In an air-tank gripper, a fixed jaw bolts across the end of a horizontal beam. This part is fixed to the beam's end and carries the jaw. Positions run forward from the jaw's rear edge and up or down from its mid-height.

- Beam: 50.8 mm square steel tube with a 4 mm wall, centred 45.4 mm forward. The joint is permanent.
- Jaw: 101.6 mm high. Four M8 screws sit at 12 and 88 mm forward, 39 mm above and below. Two 8 mm dowels stand at mid-height, 10 and 56 mm forward, and stay in this part.
- Load: the tank pushes the jaw outward with 2,041 N at 270 mm forward. The cylinder pulls it back with the same force at 56 mm forward, 97 mm below.
- The jaw must sit true to the beam.
- Ten a year.

The two forces cancel but leave couples of 2,041 × 0.214 = 437 N m and 2,041 × 0.097 = 198 N m. Pivoting on the plate's edges, the worst screw sees about 3.5 kN, which is light work for an M8 in 11.5 mm of steel.

The plate is cut by laser from 12 mm S235 and welded round the beam. Welding pulls it out of true, so 0.5 mm is then faced off and the threads and dowel holes are finished in that state. The dowel holes are reamed 0.02 mm under size to keep the pins.

At 100 by 101.6 mm it backs the jaw over its full height and runs 12 mm past the front screws. A 20 by 38 mm window opens into the beam. It runs from 26 to 46 mm forward, while the tube's rear wall stands at 20 to 24 mm, so it starts 2 mm inside the tube and the wall has plate under it all along its weld. A window 26 mm wide with the same front edge would start at 20 mm. Over 26 mm, between its rounded corners, that wall would then have no plate under it, and the two would meet only at an edge where they are welded.

The part in build123d (millimetres):

```python
"""Beam plate."""

from build123d import *

DOWN = (0, 0, -1)
SIDES = (-1, 1)
PLATE = 12
LEAD_IN = 0.5
FACING = 0.5  # comes off a bolted face after welding
FACED = PLATE - FACING
PITCH = {4: 0.7, 5: 0.8, 6: 1, 8: 1.25, 10: 1.5, 12: 1.75}  # ISO metric coarse
TAP_DRILL = {4: 3.3, 5: 4.2, 6: 5, 8: 6.8, 10: 8.5, 12: 10.2}
DOWEL = 8
PIN_PRESS = 0.02  # a pin's tight hole is reamed so much under size
DOWEL_TIGHT = DOWEL - PIN_PRESS
JAW_H = 101.6
JAW_BOLTS = [(x, s * 39) for x in (12, 88) for s in SIDES]
JAW_DOWELS = [(10, 0), (56, 0)]
BEAM_PLATE_L, BEAM_PLATE_R = 100, 4
BEAM_WINDOW, BEAM_WINDOW_AT = (20, 38, 6), (36, 0)  # opens into the beam, clear of the walls that are welded to the plate


def tapped(d, depth=None):
    """A chamfered thread at each current location: through, or blind with its tap drill three pitches deeper."""
    CounterSinkHole(d / 2, d / 2 + LEAD_IN, depth, 90)
    if depth:
        Hole(TAP_DRILL[d] / 2, depth + 3 * PITCH[d])


def reamed(d, depth=None):
    CounterSinkHole(d / 2, d / 2 + LEAD_IN, depth, 90)


def facing(direction, *points):
    return Locations(*[Plane(p, z_dir=direction).location for p in points])


with BuildPart() as plate:
    with BuildSketch():
        RectangleRounded(BEAM_PLATE_L, JAW_H, BEAM_PLATE_R, align=(Align.MIN, Align.CENTER))
        with Locations(BEAM_WINDOW_AT):
            RectangleRounded(*BEAM_WINDOW, mode=Mode.SUBTRACT)
    extrude(amount=FACED)
    with facing(DOWN, *JAW_BOLTS):
        tapped(8)
    with facing(DOWN, *JAW_DOWELS):
        reamed(DOWEL_TIGHT)

result = plate.part
```
